This conductor takes one phase from a current transformer to the outgoing cable: 630 A, 20 kA for 3 s, at 12 kV. Datum is the lower of two M12 threads in the transformer's upright terminal face; the other is 40 above it. A surge arrester and a support insulator hang over the run, 85 and 195 behind that face. Their lower ends are 184 up, each with an M12 thread. The cable core rises from below, 350 behind the face, and its lug needs a flat upright pad 50 wide with two M12 bolts 40 apart. An earthed cover stands 500 behind the face, and live metal must stay 120 from it. The neighbouring phases are 210 to each side, and 130 of air is wanted between them. Three per cell, 900 a year.

The path runs up from the transformer, back under arrester and insulator, and down to meet the cable. One copper bar bent twice does that without a joint.

The section is 50 x 8, as wide as the lug's pad. Its 400 mm² carry 1.6 A/mm², or 2.2 beside a bolt hole, and 20 kA x √3 / 400 = 87 A√s/mm² in a fault. Between phases 210 - 50 = 160 of air is left.

The level run's top face lies at 184, against arrester and insulator. The rear leg comes down to 60 above the datum, with 13.5 holes 20 and 60 from its end. Its back face is 340 from the terminal, so the lug's palm fits between it and the core's axis, and 160 remains to the cover.

Both bends have an 8 inside radius, one thickness. The long edges are rounded to 2, and the joints are tinned.

The part in CadQuery (millimetres):

```python
"""Cable bar. x = 0 is its middle, y runs to the rear and z up; the brief's datum lies at y = 1120, z = 640."""

import cadquery as cq

CLEAR = {3: 3.4, 4: 4.5, 5: 5.5, 6: 6.6, 8: 9, 10: 11, 12: 13.5, 16: 17.5}
BAR_W, BAR_T, BAR_EDGE, BAR_END, BAR_PITCH = 50, 8, 2, 20, 40  # bar end 50
LINK_Y = 1120  # the transformer's terminal face
LINK_MID = LINK_Y + BAR_T / 2
CT_Z = 600
CT_PAD_AT = 60
CABLE_BAR_Z, CABLE_PAD_Y, CABLE_PAD_Z, CABLE_POST_Y, ARRESTER_Y = 820, 1456, 700, 1315, 1205

foot_z = CT_Z + CT_PAD_AT - BAR_PITCH
bend = 1.5 * BAR_T


def lap(end):
    """The two holes of a bar end 50, from that end up."""
    return [(0, end + along) for along in (BAR_END, BAR_END + BAR_PITCH)]


# Round-edged copper 50 x 8 along a middle line (y, z) that begins upright
path = (
    cq.Workplane("YZ")
    .moveTo(LINK_MID, foot_z)
    .lineTo(LINK_MID, CABLE_BAR_Z - bend)
    .tangentArcPoint((LINK_MID + bend, CABLE_BAR_Z), relative=False)
    .lineTo(CABLE_PAD_Y - bend, CABLE_BAR_Z)
    .tangentArcPoint((CABLE_PAD_Y, CABLE_BAR_Z - bend), relative=False)
    .lineTo(CABLE_PAD_Y, CABLE_PAD_Z)
)
profile = cq.Sketch().rect(BAR_W, BAR_T).vertices().fillet(BAR_EDGE)
bar = cq.Workplane("XY", origin=(0, LINK_MID, foot_z)).placeSketch(profile).sweep(path)

# Holes through the two upright ends
for y, end in ((LINK_MID, foot_z), (CABLE_PAD_Y, CABLE_PAD_Z)):
    bar = bar.cut(
        cq.Workplane("XZ", origin=(0, y, 0))
        .pushPoints(lap(end))
        .circle(CLEAR[12] / 2)
        .extrude(BAR_T, both=True)
    )

# Holes through the level run
bar = bar.cut(
    cq.Workplane("XY", origin=(0, 0, CABLE_BAR_Z))
    .pushPoints([(0, ARRESTER_Y), (0, CABLE_POST_Y)])
    .circle(CLEAR[12] / 2)
    .extrude(BAR_T, both=True)
)

result = bar
```
